The wearer of a walking exoskeleton stands in his own shoes on its foot plates, and each plate carries a thin pressure film that tells the controller when the foot is loaded. This layer lies between film and shoe. From a point below the ankle, x inboard and y to the heel, the edge of the plate's standing area is a smooth closed curve through (39, 0), (38, -56), (34, -116), (42, -170), (66, -213), (98, -228), (129, -213), (150, -170), (157, -116), (154, -56), (151, 0), (147, 48), (129, 84), (95, 97), (61, 84) and (43, 48). The film covers this area from y = -194 to the heel, and a separate toe piece fills the front as far back as y = -196.5. Outboard the plate runs on past the curve as a tongue to the ankle, and the film's cable tail, 10 mm wide, lies on it at y = -38, out to x = 29. Up to 981 N stands on one foot. Both feet need one: 100 a year.

A film under a shoe needs protection from grit and from the edges of the tread, yet it must still feel the load. I lay 3 mm rubber sheet over it: soft enough to pass the pressure on, thick enough to spread a hard edge.

The outline is the plate's own curve, so only the film's short cable tail is left bare at the side. In front I cut it straight at y = -195.5. This covers the film's edge by 1.5 mm and leaves a 1 mm joint to the toe piece for cutting error.

On about 310 cm², 981 N makes 0.03 MPa on average, which rubber does not notice; wear decides its life, so it must be easy to replace. Common glue would tear the film when a worn layer is pulled off, so it is stuck down with double-sided tape whose removable side lies on the film. It has no holes or steps.

Cut flat from sheet, one shape does for left and right, turned over.

CAD program (build123d, mm):

```python
"""Insole."""

import math
from collections import namedtuple
from functools import cache
from build123d import *

INSOLE_T = 3
SOLE_OFFSET, TOE_CAP_Y = 95, -196
SOLE_POINTS = [(-56, 0), (-57, -56), (-61, -116), (-53, -170), (-29, -213), (3, -228), (34, -213), (55, -170), (62, -116), (59, -56), (56, 0), (52, 48), (34, 84), (0, 97), (-34, 84), (-52, 48)]
Z = Vector(0, 0, 1)
FAR = 3000


def inset(face, by):
    return Face(face.outer_wire().offset_2d(-by)) if by else face


Sheet = namedtuple("Sheet", "blank thick bends plane neutral", defaults=[0.5])  # the blank lies along X; a bend is (x where it starts, angle, inner radius, skew)


def flat_sheet(face, thick):
    return Sheet(face, thick, [], Plane.XY.offset(-thick / 2))


def allowance(sheet, angle, radius):
    return math.radians(abs(angle)) * (radius + sheet.neutral * sheet.thick)


def swing(sheet, angle, radius, share=1.0):
    centre = sheet.thick + radius if angle > 0 else -radius
    return Pos(0, 0, centre) * Rot(0, -angle * share, 0) * Pos(0, 0, -centre)


def flats_of(sheet):
    """Where the blank's origin has got to for each flat of a bent sheet."""
    places = [sheet.plane.location]
    for x, angle, radius, skew in sheet.bends:
        line = Pos(x, 0) * Rot(0, 0, skew)
        places.append(places[-1] * line * swing(sheet, angle, radius) * Pos(-allowance(sheet, angle, radius), 0) * line.inverse())
    return places


def stretches(sheet):
    """The flats and bends of a sheet, as solids that meet face to face."""
    rest, solids, places = sheet.blank, [], flats_of(sheet)
    for (x, angle, radius, skew), here in zip(sheet.bends, places):
        line, run = Pos(x, 0) * Rot(0, 0, skew), allowance(sheet, angle, radius)
        solids += [here * Solid.extrude(f, Z * sheet.thick) for f in (rest & line * Pos(-FAR / 2, 0) * Face.make_rect(FAR, FAR)).faces()]
        square, shares = line.inverse() * rest, [k / 12 for k in range(13)]
        chords = [sorted(sorted(v.Y for v in e.vertices()) for e in (square & Edge.make_line((run * s, -FAR), (run * s, FAR))).edges()) for s in shares]
        for strand in zip(*chords):
            cuts = [here * line * swing(sheet, angle, radius, s) * Wire.make_polygon([(0, a, 0), (0, b, 0), (0, b, sheet.thick), (0, a, sheet.thick)]) for s, (a, b) in zip(shares, strand)]
            pivot = Plane(here * line * Pos(0, 0, sheet.thick + radius if angle > 0 else -radius))
            even = all(math.dist(chord, strand[0]) < 1e-4 for chord in strand)
            solids.append(Solid.revolve(Face(cuts[0]), abs(angle), Axis(pivot.origin, pivot.y_dir * -math.copysign(1, angle))) if even else Solid.make_loft(cuts))
        rest = Compound((rest & line * Pos(run + FAR / 2, 0) * Face.make_rect(FAR, FAR)).faces())
    return solids + [places[-1] * Solid.extrude(f, Z * sheet.thick) for f in rest.faces()]


def folded(*sheets):
    solids = [solid for sheet in sheets for solid in stretches(sheet)]
    with BuildPart() as piece:
        add(solids)
    return piece.part


SOLE_PLACE = Pos(SOLE_OFFSET, 0, 0)


@cache
def sole_outline():
    return Face(Wire([Edge.make_spline([Vector(*p) for p in SOLE_POINTS], periodic=True)]))


def sole_part(y0, y1, by=0):
    return SOLE_PLACE * (inset(sole_outline(), by) & Pos(0, (y0 + y1) / 2) * Face.make_rect(FAR, y1 - y0)).face()


def insole_sheet():
    return flat_sheet(sole_part(TOE_CAP_Y + 0.5, FAR), INSOLE_T)


@cache
def make_insole():
    return folded(insole_sheet())


result = make_insole()
```
